The toy robot's eyes should sparkle without a lamp. This part sits behind the clear lens and does that; two per toy, so 120,000 a year.

The datum is the rear face of the lens's flange, on the eye's axis. The flange is 24 mm across and the lens is open inside to 18.7 mm. The lens's flange rests from behind on a seat 24.2 mm across. A red pupil, 11 mm across, must stand centred with its foot 3.2 mm behind the datum; it has a blind hole of 4.8 mm, 5 mm deep. From behind, a 2.2 mm pin of the head comes in along the axis, to 0.9 mm behind the datum. Crossed ribs round it, 6 mm long and 1 mm thick, end 4.4 mm behind the datum and take a poke on the lens; allow for 90 N. No child can touch this part.

A plain cone would give one dull highlight, so the front falls in three steps, from 0.6 mm above the datum to a floor 3.2 mm behind it. Each step returns light at its own edge. The part is moulded in ABS, which takes vacuum metallising well, and the coating is safe behind the lens.

A flange of 24 mm lies behind the lens's own, and a spigot of 18.5 mm centres the two with 0.1 mm all round. The pupil slips over a 4.6 mm peg on the floor. The same peg is bored from behind to 2.4 mm, which takes the head's pin and keeps the peg from becoming a thick lump.

The back of the floor is 4.3 mm behind the datum, 0.1 mm from the ribs. A poke of 90 N on some 7 mm² of rib gives about 12 MPa, which ABS bears. The floor also bends, because the lens presses on the flange, well outside the ribs. As a disc 1.1 mm thick and 11.4 mm across, held up on the 6 mm circle of the ribs' ends, it sees about 26 MPa if the stepped wall keeps its rim from tilting, and 39 MPa if the rim is free. ABS yields at some 40 MPa, so it bears this too, but with little in hand. Four rib ends press harder than a full circle, so press the first moulded eyes with 90 N before the rest are made.

The model, in FreeCAD:

```python
"""Eye reflector. A stepped cone; its flange lies on z = 0, and a spigot centres it in the lens."""

import FreeCAD as App
import Part
from FreeCAD import Vector
from math import cos, radians, sin, tan

RIB_DRAFT = 0.7  # degrees, on the peg and its bore
FIT = 0.1  # the play on the radius of a fixed seat
EYE_R = 10.75
EYE_FLANGE_R = 12
LENS_T = 1.3
EYE_RINGS, EYE_STEPS, REFLECTOR_T = (8.1, 6.9, 5.7), (0.6, -0.8, -1.6, -3.2), 1.1
PEG_R = 2.3
PEG_H = 4.8
PEG_BORE_R = 1.2
REFLECTOR_FLOOR = -EYE_STEPS[-1]


def lathe(wire):
    """A solid about Z from a closed profile in the XZ plane."""
    return Part.Face(wire).revolve(Vector(0, 0, 0), Vector(0, 0, 1), 360)


def cap(r, height, edge, slope):
    """A drafted round boss on z = 0 with a rounded top edge."""
    side = radians(slope)
    middle = radians(45 + slope / 2)
    # centre of the rounding, tangent to the top and to the sloped side
    x = r - height * tan(side) - edge / tan(middle)
    z = height - edge
    start = Vector(x + edge * cos(side), 0, z + edge * sin(side))
    mid = Vector(x + edge * cos(middle), 0, z + edge * sin(middle))
    end = Vector(x, 0, height)
    lines = Part.makePolygon([end, Vector(0, 0, height), Vector(0, 0, 0), Vector(r, 0, 0), start])
    return lathe(Part.Wire(lines.Edges + [Part.Arc(start, mid, end).toShape()]))


spigot_r = EYE_R - 2 * FIT - LENS_T
steps = [p for r, top, foot in zip(EYE_RINGS, EYE_STEPS, EYE_STEPS[1:]) for p in ((r + 0.15, top), (r, foot))]
points = [(0, -REFLECTOR_FLOOR - REFLECTOR_T), (EYE_RINGS[-1] + 1, -REFLECTOR_FLOOR - REFLECTOR_T),
          (spigot_r + 0.4, -REFLECTOR_T), (EYE_FLANGE_R, -REFLECTOR_T), (EYE_FLANGE_R, 0),
          (spigot_r, 0), (spigot_r, EYE_STEPS[0]), *steps, (0, -REFLECTOR_FLOOR)]
part = lathe(Part.makePolygon([Vector(x, 0, z) for x, z in points + points[:1]]))
peg = cap(PEG_R, PEG_H, 1.2, RIB_DRAFT).translated(Vector(0, 0, -REFLECTOR_FLOOR))
bore = cap(PEG_BORE_R, PEG_H, 0.5, RIB_DRAFT).translated(Vector(0, 0, -REFLECTOR_FLOOR - REFLECTOR_T))

result = part.fuse(peg).removeSplitter().cut(bore).removeSplitter()
Part.show(result)
```
